- Job: joins the left and right fuselage shells of a drone along the belly seam of its slim tail.
- Datum: y aft from the middle of the lift rotors, z up from the ground.
- Shells: ASA, 1.5 mm thick, meeting on the centre plane. Their outer belly line lies at z 258 at y 750, z 267 at y 850 and z 280 at y 965. The half width there is 38, 28 and 16 mm, the depth 69, 53 and 34 mm.
- A frame's rear face stands at y 725.5. A second frame, at y 823 to 826, is notched to pass over this part. The shells end at y 950.
- Load: a side gust on the fin twists the tail by 2.2 N m.
- Outdoors, -10 to 40 °C, parked in sun.
- 200 a year.

The seam needs a backing that both shells can lap, and it has to follow a belly that narrows and rises toward the tail. A strip formed from ASA sheet takes that curve and grows with shells of the same plastic in the sun.

It is 20 mm wide, so each shell gets a 10 mm lap. At y 920 the tail encloses about 1,170 mm², so 2.2 N m gives a shear flow of 2,200 / (2 x 1,170) = 0.9 N/mm, or 0.1 MPa in the glue. That leaves ample room for a patchy bond.

The wall is 1 mm, and the outer face lies 0.2 mm inside the shells for the glue. The strip starts at y 727, just behind the first frame, and runs 193 mm in one piece under the notched one.

The model, in CadQuery:

```python
"""Tail keel, in its own frame: the origin lies on the shells' outer belly line at y 727, y runs aft along the strip's chord, and z points down, out of the fuselage."""

import math
import cadquery as cq

GLUE = 0.2  # bond line between a skin and what it covers
SEAM_DRAFT = 0.025  # the fuselage's slope beside its seam
HULL = ((-470, 21.5, 273.5, 316.5, 295, 2, 2), (-453, 30, 265, 325, 295, 2, 2), (-440, 36.5, 258.5, 331.5, 295, 2, 2),
        (-400, 55, 244, 351, 297, 2.3, 2.3), (-338, 77, 231, 374, 302, 2.6, 2.6), (-250, 97, 220, 398, 311, 2.7, 2.9),
        (-110, 109, 214, 417, 323, 2.8, 3.2), (20, 109, 213, 420, 325, 2.8, 3.2), (130, 103, 216, 410, 324, 2.8, 3.1),
        (255, 92, 222, 392, 318, 2.8, 3), (490, 67, 238, 359, 302, 2.7, 2.7), (750, 38, 258, 327, 293, 2.4, 2.4),
        (850, 28, 267, 320, 294, 2.2, 2.2), (965, 16, 280, 314, 297, 2, 2))
WALL = 1.5
STRIP_WIDTH, STRIP_WALL = 20, 1  # joining strips inside the seam, which both halves lap
SEAM_STRIPS = {"tail keel": (-1, 727, 920)}  # side, from, to


def sin(degrees):
    return math.sin(math.radians(degrees))


def cos(degrees):
    return math.cos(math.radians(degrees))


def between(rows, at):
    """The row at any station, on smooth curves through the given rows."""
    k = min(max(sum(row[0] <= at for row in rows) - 1, 0), len(rows) - 2)
    step = rows[k + 1][0] - rows[k][0]
    t = (at - rows[k][0]) / step

    def slope(i, n):
        spans = [(b[0] - a[0], (b[n] - a[n]) / (b[0] - a[0])) for a, b in zip(rows[max(i - 1, 0):i + 1], rows[max(i, 1):i + 2])]
        (h0, m0), (h1, m1) = spans[0], spans[-1]
        return (m0 * h1 + m1 * h0) / (h0 + h1)

    return [(1 + 2 * t) * (1 - t) ** 2 * rows[k][n] + t * t * (3 - 2 * t) * rows[k + 1][n] + step * t * (1 - t) * ((1 - t) * slope(k, n) - t * slope(k + 1, n)) for n in range(1, len(rows[0]))]


def girth(rows, y, angle, wall=0):
    """A point of a lofted body, or wall inside it: angle is 0 on top, 90 at the widest line, 180 underneath."""
    row, ahead = between(rows, y), between(rows, y + 1)
    half, bottom, top = (row[n] + way * wall * math.hypot(1, ahead[n] - row[n]) for n, way in enumerate((-1, 1, -1)))
    height, full = (top - row[3], row[4]) if angle <= 90 else (row[3] - bottom, row[5])
    reach = (abs(sin(angle)) ** full + abs(cos(angle)) ** full) ** (-1 / full)
    x = half * sin(angle) * reach
    return cq.Vector(x, y, row[3] + height * cos(angle) * reach - SEAM_DRAFT * abs(x) * cos(angle) ** 9)


def hull_body(wall=0):
    """The plain fuselage, or the room wall inside it."""
    sections, count, ends = [], 32, (HULL[0][0], HULL[-1][0])
    for k in range(count + 1):
        y = ends[0] + (ends[1] - ends[0]) * (k / count) ** 1.25
        points = [girth(HULL, y, angle, wall) for angle in range(0, 181, 15)]
        pace = (points[1] - points[0]).Length
        tangents = [cq.Vector(way * pace, 0, -1.2 * SEAM_DRAFT * pace) for way in (1, -1)]
        flank = cq.Edge.makeSpline(points, tangents=tangents, parameters=list(range(13)), scale=False)
        sections.append(cq.Wire.assembleEdges([flank, flank.mirror("YZ")]))
    return cq.Solid.makeLoft(sections)


LINING = WALL + GLUE  # the strip's outer face lies this far inside the fuselage's surface
STRIP_BACK = LINING + STRIP_WALL


def strip_place(name):
    """A joining strip's frame: y along its chord, z out of the fuselage."""
    side, *ends = SEAM_STRIPS[name]
    first, last = (girth(HULL, y, 90 - 90 * side) for y in ends)
    pitch = math.degrees(math.atan2(last.z - first.z, last.y - first.y))
    return cq.Location((0, first.y, first.z), (1, 0, 0), pitch) * cq.Location((0, 0, 0), (0, 1, 0), 90 - 90 * side)


name = "tail keel"

inward, (_, first, last) = strip_place(name).inverse, SEAM_STRIPS[name]

result = (
    cq.Workplane("XY", origin=(0, 0, -14))
    .box(STRIP_WIDTH, last - first, 54, centered=(True, False, False))
    .intersect(cq.Workplane(obj=hull_body(LINING).moved(inward)))
    .cut(cq.Workplane(obj=hull_body(STRIP_BACK).moved(inward)))
)
```
